A small servo tilts a dummy gun, and this piece joins its horn to the gun's cradle. Measure from the horn's face along the tilt axis. The horn has two M2 threads, 6 mm either side of the axis, and a screw head 3.6 mm across and 1.2 mm high in the middle. The cradle is a 1 mm plate whose top lies 8 mm below the axis, with screw holes 5.5 and 11.5 mm from the horn, directly under the axis. Another plate's screw heads pass 13 mm above the axis. The gun weighs 0.2 kg at most, but if somebody holds it the servo stalls at 0.45 N m. 100 are needed a year.

A flange, a barrel and a foot at right angles would need several set-ups to mill, and the loads are small, so the hub is sintered in PA12 as one piece.

The flange is 2 mm thick and 17 x 10 mm, with 2.2 mm holes for the horn's screws. It sweeps 8.5 mm from the axis, clear of the screw heads above. A recess 4.4 mm across and 2.5 mm deep clears the horn's own screw.

The barrel, 7.8 mm across and 14.5 mm long, runs over a foot of 12 x 6 mm that stands on the cradle. Two 1.3 mm holes in the foot let 1.7 mm screws form their thread.

Stall is the hard case. The foot levers over its edge, 3 mm from the screws: 450 / 3 = 150 N, or 75 N each. Over 5 mm of thread that shears the nylon at about 3 MPa. The barrel's far end has a 1.7 mm hole for one 2.2 mm screw, which carries no load.

CAD program (FreeCAD, mm):

```python
"""Tilt hub. The origin lies on the gun's bore: the tilt axis runs along x, 28 mm above it,
and the horn's face is at x = 8.5, with the hub on its -x side."""

import FreeCAD as App
import Part
from FreeCAD import Vector

CLEAR = {1.6: 1.8, 2: 2.2, 2.5: 2.8, 3: 3.3, 4: 4.1}  # screw holes
PILOT = {1.7: 1.3, 2.2: 1.7, 2.9: 2.3}  # for screws that form their thread in nylon
HORN_FACE = 12.5
HORN_HOLE = 6
YOKE_T = 2
YOKE_X = 16.5
BORE_X = -2.5
BORE_DROP = 28
HORN_X, HUB_LONG = YOKE_X + YOKE_T - HORN_FACE - BORE_X, 14.5
CRADLE_T = 1
CRADLE_Z = 19
HUB_FEET = (-3, 3)


def slot(x, z, length, width):
    """A face at x, with its long side along y and its centre at height z."""
    r = width / 2
    y = length / 2 - r
    a, b = Vector(x, -y, z - r), Vector(x, y, z - r)
    c, d = Vector(x, y, z + r), Vector(x, -y, z + r)
    return Part.Face(Part.Wire([
        Part.LineSegment(a, b).toShape(),
        Part.Arc(b, Vector(x, y + r, z), c).toShape(),
        Part.LineSegment(c, d).toShape(),
        Part.Arc(d, Vector(x, -y - r, z), a).toShape(),
    ]))


foot = CRADLE_Z + CRADLE_T
horn = Vector(HORN_X, 0, BORE_DROP)

hub = slot(HORN_X, BORE_DROP, 2 * HORN_HOLE + 5, 10).extrude(Vector(-2, 0, 0))
for y in (-HORN_HOLE, HORN_HOLE):
    hub = hub.cut(Part.makeCylinder(CLEAR[2] / 2, 4, Vector(HORN_X - 3, y, BORE_DROP), Vector(1, 0, 0)))

hub = hub.fuse(Part.makeCylinder(3.9, HUB_LONG, horn, Vector(-1, 0, 0))).removeSplitter()
hub = hub.cut(Part.makeCylinder(2.2, 2.5, horn, Vector(-1, 0, 0)))  # room for the horn's screw

hub = hub.fuse(Part.makeBox(12, 6, 6, Vector(0.5 - 6, -3, foot))).removeSplitter()
for x in HUB_FEET:
    hub = hub.cut(Part.makeCylinder(PILOT[1.7] / 2, 5.8, Vector(x, 0, foot)))
hub = hub.cut(Part.makeCylinder(PILOT[2.2] / 2, 7.5, Vector(HORN_X - HUB_LONG, 0, BORE_DROP), Vector(1, 0, 0)))

result = hub.removeSplitter()
Part.show(result)
```
